A pressure-washer hose is screwed by hand to a fitting under a drone's deck, and this part must hold that fitting so that the pipe behind it isn't loaded. The fitting slopes down and aft at 45 degrees. It has an M16 shank, a 22 mm hexagon and a lock nut 24 mm across flats. The centre of the hexagon's seat lies 17 mm below the deck's underside; from that centre, the deck's slot ends 3 mm aft and its edge is 31 mm aft. Three M5 screws come down through the 4 mm deck 20.6 mm aft, at the middle and 14 mm to each side. The hose may put 300 N in any direction on the fitting's end, 36 mm beyond the seat, besides the nut's torque. Wet; 200 a year.

The load comes in at 45 degrees to the deck, so the part is a bent angle: a sloping wall for the fitting and a level foot under the deck. I mill it from 6061-T6 bar, since plate of that alloy, as thick as the threads need, would crack in so tight a bend. It is 42 mm wide, which leaves 7 mm beyond the outer screws' axes.

The hand's torque must not reach the pipe. A groove 22.2 mm wide and 3 mm deep holds two flats of the hexagon. It runs right across, so one straight pass cuts it, and the lock nut then needs no second spanner.

Under the groove the wall is 8 mm thick, with a 16.5 mm hole. A side load of 300 N acts about 40 mm from its middle, and 12,000 / 448 gives 27 MPa at the groove's edge. The foot is also 8 mm thick, which gives the M5 screws a full thread. A 6.2 mm radius eases the inner corner.

The model, in build123d:

```python
"""Inlet bracket. x down the inlet from its hexagon's seat. Screwed under the deck, it takes the hose's pull, and its groove the hose nut's torque, off the pipe"""

import math
from build123d import *

UP, DOWN = (0, 0, 1), (0, 0, -1)
RIGHT, LEFT = (1, 0, 0), (-1, 0, 0)
FORE = (0, -1, 0)
RAIL_X = 157.5
LEG_TOP_Y, KNEE_Z, SKID_X, SKID_Y = 222, 440, 250, 395
FOOT_D = 38
SKID_Z = FOOT_D / 2
COLLAR_Z = 235
CROSS_FLAT = 105
RUNNER_D = 16
VALVE_Y = -160
VALVE_Z = 334
VALVE_L = 46
STUD_L = 11
PIPE_SEAT = 7
OUTLET_Y = -295
STRAINER_Y = -104
STRAINER_BRANCH = 18
STRAINER_BOSS = 25
INLET_SLOPE = 45
INLET_AF = 22
INLET_SHANK = 48
BULKHEAD_W, BULKHEAD_T, BULKHEAD_LIP, BULKHEAD_BELOW, BULKHEAD_HOLE = 42, 8, 3, 16, 16.5  # the inlet's bracket
BULKHEAD_FOOT, BULKHEAD_BLEND, BULKHEAD_PLAY = 25, 6.2, 0.2
BULKHEAD_SCREW_AT, BULKHEAD_SCREW_X = 15, (-14, 0, 14)  # along its foot, and across
PIPE_L = {"Outlet": VALVE_Y - VALVE_L / 2 - OUTLET_Y - 2 * (STUD_L - PIPE_SEAT), "Inlet": 142}


def seat(point, out):
    """The place of a screw whose head bears at point and looks along out."""
    return Plane(origin=point, z_dir=out).location


def spot(place, *point):
    return (place * Pos(*point)).position


def way(place, direction):
    return spot(place, *direction) - place.position


def leg_point(z, sx=1, sy=-1):
    """On the axis of a slanted leg, from the landing gear's origin."""
    f = (KNEE_Z - z) / (KNEE_Z - SKID_Z)
    return Vector(sx * (RAIL_X + (SKID_X - RAIL_X) * f), sy * (LEG_TOP_Y + (SKID_Y - LEG_TOP_Y) * f), z)


SPLAY = math.atan2(SKID_X - RAIL_X, KNEE_Z - SKID_Z)
RACK_Z = COLLAR_Z - (leg_point(COLLAR_Z).X - CROSS_FLAT) * math.tan(SPLAY)
DECK_Z = RACK_Z + RUNNER_D / 2
STRAINER = Pos(0, STRAINER_Y, VALVE_Z)
BRANCH = Rot(-INLET_SLOPE, 0, 0) * Pos(0, 0, STRAINER_BRANCH) * Rot(-90, 0, 0)  # on the strainer; z down the inlet pipe
INLET = STRAINER * BRANCH * Pos(0, 0, STRAINER_BOSS - PIPE_SEAT)
WATER_INLET = INLET * Pos(0, 0, PIPE_L["Inlet"] - PIPE_SEAT + INLET_SHANK)
BULKHEAD = WATER_INLET * Plane(origin=(0, 0, 0), x_dir=UP, z_dir=LEFT).location
BULKHEAD_TOP = (spot(BULKHEAD, -BULKHEAD_T, 0, 0).Z - DECK_Z) / math.cos(math.radians(INLET_SLOPE))  # where the bracket's upper face meets the deck
BULKHEAD_SEAT = Pos(-BULKHEAD_T, BULKHEAD_TOP, 0) * Rot(0, 0, -INLET_SLOPE) * Plane(origin=(0, 0, 0), x_dir=DOWN, z_dir=FORE).location  # there, on the bracket: y aft and z up


def drill(points, out, d, depth):
    """Holes from points on a face that looks along out."""
    with Locations(*[seat(p, out) for p in points]):
        Cylinder(d / 2, depth, align=(Align.CENTER, Align.CENTER, Align.MAX), mode=Mode.SUBTRACT)


def inlet_bracket_section():
    top, heel, toe = (tuple(spot(BULKHEAD_SEAT, 0, y, z))[:2] for y, z in ((0, 0), (BULKHEAD_FOOT, 0), (BULKHEAD_FOOT, -BULKHEAD_T)))
    knee = (BULKHEAD_LIP, toe[1] + (toe[0] - BULKHEAD_LIP) * math.tan(math.radians(INLET_SLOPE)))
    with BuildSketch() as sketch:
        Polygon(top, heel, toe, knee, (BULKHEAD_LIP, BULKHEAD_BELOW), (-BULKHEAD_T, BULKHEAD_BELOW), align=None)
        fillet(sketch.vertices().sort_by_distance(knee)[0], BULKHEAD_BLEND)
    return sketch.sketch


def inlet_bracket_taps():
    return [spot(BULKHEAD_SEAT, x, BULKHEAD_SCREW_AT, 0) for x in BULKHEAD_SCREW_X], way(BULKHEAD_SEAT, UP), 5, BULKHEAD_T


with BuildPart() as part:
    extrude(inlet_bracket_section(), amount=BULKHEAD_W / 2, both=True)
    Box(BULKHEAD_LIP, INLET_AF + BULKHEAD_PLAY, BULKHEAD_W, align=(Align.MIN, Align.CENTER, Align.CENTER), mode=Mode.SUBTRACT)
    drill([(0, 0, 0)], RIGHT, BULKHEAD_HOLE, BULKHEAD_T)
    drill(*inlet_bracket_taps())

result = part.part
```
